An 18 mm steel bar, running at up to 2,300 rpm on bearings 1,440 mm apart, would start to whirl at about 1,000 rpm. It turns inside a steel tube of 21 mm bore, which itself turns at up to 1,770 rpm either way, and this part has to steady the bar in that tube near the middle of the span. It must slide on over the bar's end and then go into the tube with the bar, it is greased once at assembly and can't be reached afterward, and 1,000 are needed a year.

Between bar and tube there's 1.5 mm all round, too little for any rolling bearing. That leaves a plain ring. Phosphor bronze runs well on steel with little grease, and turning from cored bar wastes least.

I fix it to the bar with retaining compound, so the bore is 18.06 mm and the bar needs no screw or groove. Outside it measures 20.65 mm. The 0.35 mm of play lets it slide down a long tube and hold grease, while the bar's middle can't bow further than half of that, about 0.18 mm, from the tube's centre line. The wall comes out at 1.3 mm.

The ring is 30 mm long. With the middle held, each half of the bar is half as long and whirls at four times the speed, about 4,000 rpm, clear of the 2,300 it runs at.

The model, in OpenSCAD:

```openscad
// Flange steady.

$fn = 96;

LEAD = 0.5;
FIT = 0.06;
BEND_SHAFT_BORE = 21;
FLANGE_SHAFT_D = 17;

STEADY_SPAN = [775, 805];
STEADY_PLAY = 0.35;

// Revolves a sleeve about z, with a lead-in chamfer on every square corner.
module spacer(bore, outside, ends) {
    inner = bore / 2;
    outer = outside / 2;
    bottom = ends[0];
    top = ends[1];

    rotate_extrude()
        polygon([
            [inner + LEAD, bottom],
            [outer - LEAD, bottom],
            [outer, bottom + LEAD],
            [outer, top - LEAD],
            [outer - LEAD, top],
            [inner + LEAD, top],
            [inner, top - LEAD],
            [inner, bottom + LEAD]
        ]);
}

module steady() {
    spacer(FLANGE_SHAFT_D + 1 + FIT, BEND_SHAFT_BORE - STEADY_PLAY, STEADY_SPAN);
}

steady();
```
